When a floor robot touches furniture its bumper moves back up to 4 mm. This arm pushes the bumper out again and reports the touch. Datum: the arm's upright pivot, at the middle of its running gap; x rearward, y right, z up, mm.
- Pivot: a fixed sleeve 6.4 across, with 2.3 between shoulder and flange.
- Bumper: a round post about 9.7 across at (−17.9, 34), moving toward +x.
- Spring: compression, 6 outside and 5 inside, 19 free, 0.41 N/mm, lying along x at y 17; its fixed end is at x 12.5. The arm should push the post with about 1 N at rest.
- Light gate: beam along y at x −11.5, in a slot from y 16.8 to 21.2, whose top is at z −2.6. A flag must enter at least 4.5, and clear the beam after 1 to 1.5 of bumper travel.
- Runs dry, in dust. 100,000 a year.

The forces are tiny, so friction decides: moulded acetal slides dry on sleeve and post. The arm is a flat plate 2 mm thick, which leaves 0.3 mm of end play, with a 6.6 mm hole on the 6.4 mm sleeve.

The spring seat stands at x −2, so the spring is squeezed from 19 to 14.5 mm and gives 1.85 N. At half the post's lever that is 0.9 N on the bumper. A short tapered spigot, 3.6 mm across, keeps the spring in place.

The flag hangs to z −7.6, 5 mm into the gate. At rest it covers the beam by 0.65 mm. It sits at 18.4 mm from the pivot against the post's 34 mm, so it clears the beam after 0.65 × 34 / 18.4 = 1.2 mm of bumper travel. The mould parts in the middle of the plate, with no slides.

CAD program (CadQuery, mm):

```python
"""Right bumper arm."""

import math
import cadquery as cq

THIN = 1.6
DRAFT = 0.6
TOWER_D = 9.6
BUMPER_SCREW_R, BUMPER_SCREW_AT = 153, (-33, -17.5, 17.5, 33)
GUIDE_Y = 46
SLEEVE_D = 6.4
ARC_Z = 46.5
ARM_AT, ARM_Z = (-128, 12), 41.1
BUMP_SPRING_X = (-130, -115.5)
BUMP_SPRING_Y = 29
GATE_AT = (-139.5, 31)
GATE_Z = 27.5
FLAG_SETBACK = 1.35


def rad(degrees):
    return math.radians(degrees)


def polar(r, degrees, about=(0, 0)):
    return about[0] + r * math.cos(rad(degrees)), about[1] + r * math.sin(rad(degrees))


def lean(height, draft=DRAFT):
    """How far a drafted wall draws in over that height."""
    return height * math.tan(rad(draft))


def bumper_screws():
    return [polar(BUMPER_SCREW_R, 180 + a) for a in BUMPER_SCREW_AT]


# About its pivot, the middle of its plate at z = 0
pad_x = bumper_screws()[1][0] + TOWER_D / 2 + lean(ARC_Z - ARM_Z) - ARM_AT[0]
reach, seat_x, seat_y = GUIDE_Y - ARM_AT[1], BUMP_SPRING_X[0] - ARM_AT[0], BUMP_SPRING_Y - ARM_AT[1]
flag = (GATE_AT[0] + FLAG_SETBACK - ARM_AT[0], GATE_AT[1] - 0.6 - ARM_AT[1])

plate = (
    cq.Workplane("XY", origin=(0, 0, -1))
    .polyline([
        (-4.4, -1),
        (4, 2),
        (seat_x, seat_y - 4),
        (seat_x, seat_y + 4),
        (pad_x + 4, reach + 5),
        (pad_x, reach + 5),
        (pad_x, flag[1] - 2),
    ])
    .close()
    .extrude(2)
    .union(cq.Workplane("XY", origin=(0, 0, -1)).circle(5.2).extrude(2))
    .cut(cq.Workplane("XY", origin=(0, 0, -1)).circle((SLEEVE_D + 0.2) / 2).extrude(2))
)

spring_seat = cq.Workplane("XY", origin=(seat_x - THIN / 2, seat_y, 0)).box(THIN, 7.2, 6)
spring_pin = cq.Workplane("YZ", origin=(seat_x, seat_y, 0)).circle(3.6 / 2).extrude(3, taper=3)
gate_flag = (
    cq.Workplane(cq.Plane(origin=(flag[0], flag[1], -1), xDir=(1, 0, 0), normal=(0, 0, -1)))
    .rect(4, THIN)
    .extrude(ARM_Z - GATE_Z - 6 - 1, taper=DRAFT)
)

result = plate.union(spring_seat).union(spring_pin).union(gate_flag)
```
